We need the blade for the rotors of a crop-spraying drone that turn anticlockwise seen from above. Two blades work on each such rotor, and each pivots on a 12 mm steel bush, parallel to the shaft and 38 mm from it. Nylon washers 24 mm across lie above and below the blade and leave it 13.2 mm. That room is sprung: a wave washer over the upper one, 0.5 mm thick and squeezed to 1 mm, takes up wear and can give another 0.5 mm. A person folds it by hand about this pivot. Each blade must lift 84 N at 1,950 rpm and 115 N at 2,400 rpm, the top speed. At blade height the next rotor's shaft is 1,334 mm away, and its blades are equally long. Sun, damp, grit and pesticide are part of the job. The rotors take four blades per aircraft, so 4,000 a year, and pairs must balance.

Lift wants length, so the blade reaches 557 mm from its pivot. The rotor is then 1.19 m across, with about 144 mm to the next one. Pitch falls from 18° inboard to 8° at the tip.

I mould it in PA6-GF30; blades can then be weighed and paired. At about 0.2 kg it pulls some 3.2 kN at top speed. The root fills the full 13.2 mm, so it bears on the bush at 3,160 / (12 x 13.2) = 20 MPa. A drop-shaped boss runs into the neck without a step across the pull.

Lift over pull is 115 / 3,160, or 2.1°. The blade is moulded rising at about that angle, so its neck is mostly pulled, not bent. It stays nearly 6 mm thick to half its length, for stiffness in twist; flutter still needs a whirl test.

So thick a root would void in the mould. Twelve blind holes and four grooves core it from below, where they drain.

The part in CadQuery (millimetres):

```python
"""Blade CCW."""

from math import cos, radians, sin, tan
import cadquery as cq

DRAFT = 1


def polar(r, angle):
    return r * cos(radians(angle)), r * sin(radians(angle))


def ring(r, count, start=0):
    return [polar(r, start + 360 * k / count) for k in range(count)]


def lean(height, angle=DRAFT):
    return height * tan(radians(angle))


def level(z):
    return cq.Workplane("XY", origin=(0, 0, z))


ROOT_T = 13.2
ROOT_R = 20
BUSH_D = 12
BLADE = [  # from the pivot: leading edge, chord, pitch angle, thickness, rise
    (8, 18, 36, 0, 12.3, -5.9),
    (30, 19, 45, 4, 11.6, -3.9),
    (60, 22, 57, 13, 8.4, 0),
    (95, 27, 78, 18, 5.9, 4.4),
    (135, 29, 86, 18, 5.9, 6.5),
    (210, 27, 80, 15.5, 5.9, 8.5),
    (300, 23, 68, 12.5, 5.7, 11),
    (400, 18, 55, 10, 4.8, 14),
    (490, 12, 42, 8.5, 3.5, 17),
    (535, 5, 30, 8, 2.6, 17.5),
    (557, -7, 12, 8, 1.8, 17),
]
ROOT_PART, ROOT_DRAFT = BLADE[0][5], 2
ROOT_POINT = 22  # the root's flanks close in at this angle and run out in the neck, with no step across the pull
RAMP_FROM, RAMP_ANGLE = 14, 11  # beyond the washer, its underside rises into the neck
EYE_CORES, EYE_CORE_D, EYE_CORE_TOP = ring(13.4, 12, 15), 3.8, 3.6
NECK_GROOVES = [(-9.5, 13.5, 74, 1.2, 0), (-2.5, 17, 82, 3, 3.2), (4.5, 17, 82, 3, 5.8), (11.5, 13, 72, 2.4, 7)]  # y, from, to, the floor's height at each end
NECK_GROOVE_W, CORE_TIP_R = 2.1, 0.8
GATE_FLAT = 0.6  # on the blade's root
EDGE_T = 1  # the land at a blade's edges


def blade_section(x, nose, chord, angle, thick, rise):
    height = lambda y: rise + lean(y, angle)
    tail = nose - chord
    crown = [(nose - chord * f, EDGE_T / 2 + (thick - EDGE_T) * h) for f, h in ((0, 0), (0.06, 0.5), (0.3, 1), (0.65, 0.68), (1, 0))]
    upper = [cq.Vector(x, y, height(y) + z) for y, z in crown]
    lower = [cq.Vector(x, tail + 0.03, height(tail) - EDGE_T / 2), cq.Vector(x, nose - 0.03, height(nose) - EDGE_T / 2)]
    top = cq.Edge.makeSpline(upper, parameters=[0, 0.12, 0.36, 0.68, 1])
    sides = [cq.Edge.makeLine(a, b) for a, b in zip([upper[-1], *lower], [*lower, upper[0]])]
    return cq.Wire.assembleEdges([top, *sides])


def blade_root():
    """A drop-shaped boss round the pivot, with the gate's flat on its heel."""
    half, reach, heel = ROOT_T / 2, ROOT_R / sin(radians(ROOT_POINT)), GATE_FLAT - ROOT_R

    def drop(side):
        return (
            cq.Workplane(cq.Plane((0, 0, ROOT_PART), (1, 0, 0), (0, 0, side)))
            .moveTo(*polar(ROOT_R, 90 - ROOT_POINT))
            .threePointArc((-ROOT_R, 0), polar(ROOT_R, ROOT_POINT - 90))
            .lineTo(reach, 0)
            .close()
            .extrude(half - side * ROOT_PART, taper=ROOT_DRAFT)
        )

    flat = [(heel + lean(abs(z - ROOT_PART)), z) for z in (half, ROOT_PART, -half)]
    ramp = [(RAMP_FROM, -half), (reach, lean(reach - RAMP_FROM, RAMP_ANGLE) - half), (reach, half)]
    profile = cq.Workplane("XZ").polyline(flat + ramp).close().extrude(reach, both=True)
    return drop(1).union(drop(-1)).intersect(profile)


def eye_core():
    return (
        level(-ROOT_T / 2)
        .circle(EYE_CORE_D / 2)
        .extrude(ROOT_T / 2 + EYE_CORE_TOP, taper=DRAFT)
        .faces(">Z")
        .edges()
        .fillet(CORE_TIP_R)
    )


def neck_groove(y, x0, x1, z0, z1):
    length = x1 - x0
    floor = cq.Plane((x0, y, z0), (length, 0, z1 - z0), (z0 - z1, 0, length))
    above = cq.Workplane(floor).box(3 * length, 10, 50, centered=(True, True, False))
    return (
        level(-ROOT_T / 2)
        .center((x0 + x1) / 2, y)
        .slot2D(length, NECK_GROOVE_W)
        .extrude(ROOT_T, taper=DRAFT)
        .cut(above)
        .faces(">Z")
        .edges()
        .fillet(CORE_TIP_R)
    )


def make_blade_ccw():
    """Its pivot is Z; it turns anticlockwise, seen from above."""
    blade = cq.Solid.makeLoft([blade_section(*row) for row in BLADE])
    part = cq.Workplane(obj=blade).union(blade_root())
    part = part.cut(level(-ROOT_T / 2).circle((BUSH_D + 0.2) / 2).extrude(ROOT_T))
    core = eye_core()
    for x, y in EYE_CORES:
        part = part.cut(core.translate((x, y, 0)))
    for row in NECK_GROOVES:
        part = part.cut(neck_groove(*row))
    return part


result = make_blade_ccw()
```
